Inside a robot's tilting wrist, two equal wheels carry the tool's drive across from one shaft to a parallel one, 100 mm away, without changing its speed. One design serves both places, so 600 are needed a year. Starting from the face of the shaft's ball bearing, the shaft is 20 mm in diameter with a 6 × 20 mm key, and has a circlip at 22 mm. The bearing's inner ring is 28.6 mm across. Around one of the shafts, four screw heads stand 7 mm high on a 68 mm circle. The wheels turn in pockets of 108 mm diameter, whose floor is at 5.5 mm and whose cover is at 30 mm. The torque is 14 N m at most, at 2,760 rpm, in oil.

Equal wheels at 100 mm centres have a pitch diameter of 100 mm. Module 2 gives 50 teeth and a tip of 104 mm, which leaves 2 mm all round in the pocket.

The teeth are 14 mm wide, from 8 to 22 mm. That puts them 1 mm above the screw heads and lets the circlip hold the outer face. A hub 28 mm in diameter fills the first 8 mm and presses only on the bearing's inner ring.

The force on a tooth is 14.1 / 0.05 = 283 N, about 25 MPa of bending. Tempered 42CrMo4 takes that without hardening, so the wheel is turned, hobbed and broached, and never sees a furnace.

The keyway runs through the whole bore and leaves just 1.2 mm of the hub outside it. The hub is therefore only a spacer, and the torque passes where the key lies in the solid wheel.

The part in CadQuery (millimetres):

```python
"""Cheek gear."""

import math
import cadquery as cq

EDGE = 0.5  # chamfer of turned edges
BACKLASH = 0.16

# DIN 6885 A
KEY_B, KEY_HUB_DEPTH = 6, 2.8

MODULE, TEETH, Z0, Z1 = 2, 50, 8, 22
HUB_D, BORE_D = 28, 20


def polar(r, angle):
    return r * math.cos(math.radians(angle)), r * math.sin(math.radians(angle))


pitch_r = MODULE * TEETH / 2
tip_r = MODULE * (TEETH + 2) / 2
root_r, over_r = pitch_r - 1.25 * MODULE, pitch_r + 1.2 * MODULE


def half_tooth(r):
    """The angle from the middle of an involute tooth of 20 degrees to its flank, at this radius."""

    def involute(radius):
        pressure = math.acos(min(pitch_r * math.cos(math.radians(20)) / radius, 1))
        return math.degrees(math.tan(pressure) - pressure)

    return 90 / TEETH - math.degrees(BACKLASH / 4 / pitch_r) + involute(pitch_r) - involute(r)


def flank(side):
    """Points along one side of a tooth gap, from the root outwards."""
    radii = [root_r + (over_r - root_r) * k / 4 for k in range(5)]
    return [polar(r, 180 / TEETH + side * (180 / TEETH - half_tooth(r))) for r in radii]


# turned blank
hub_r, bore_r = HUB_D / 2, BORE_D / 2
blank = (
    cq.Workplane("XZ")
    .polyline([
        (bore_r + EDGE, 0),
        (hub_r - EDGE, 0),
        (hub_r, EDGE),
        (hub_r, Z0),
        (tip_r - EDGE, Z0),
        (tip_r, Z0 + EDGE),
        (tip_r, Z1 - EDGE),
        (tip_r - EDGE, Z1),
        (bore_r + EDGE, Z1),
        (bore_r, Z1 - EDGE),
        (bore_r, EDGE),
    ])
    .close()
    .revolve(360, (0, 0), (0, 1))
)

# Involute teeth, one of them on +x.
low, high = flank(-1), flank(1)[::-1]
gap = (
    cq.Workplane("XY", origin=(0, 0, Z0))
    .moveTo(*low[0])
    .spline(low[1:], includeCurrent=True)
    .lineTo(*high[0])
    .spline(high[1:], includeCurrent=True)
    .close()
    .extrude(Z1 - Z0)
    .val()
)
gaps = cq.Workplane("XY").polarArray(0, 0, 360, TEETH).eachpoint(lambda loc: gap.moved(loc))

keyway = cq.Workplane("XY").box(bore_r + KEY_HUB_DEPTH, KEY_B, Z1, centered=(False, True, False))

result = blank.cut(gaps).cut(keyway)
```
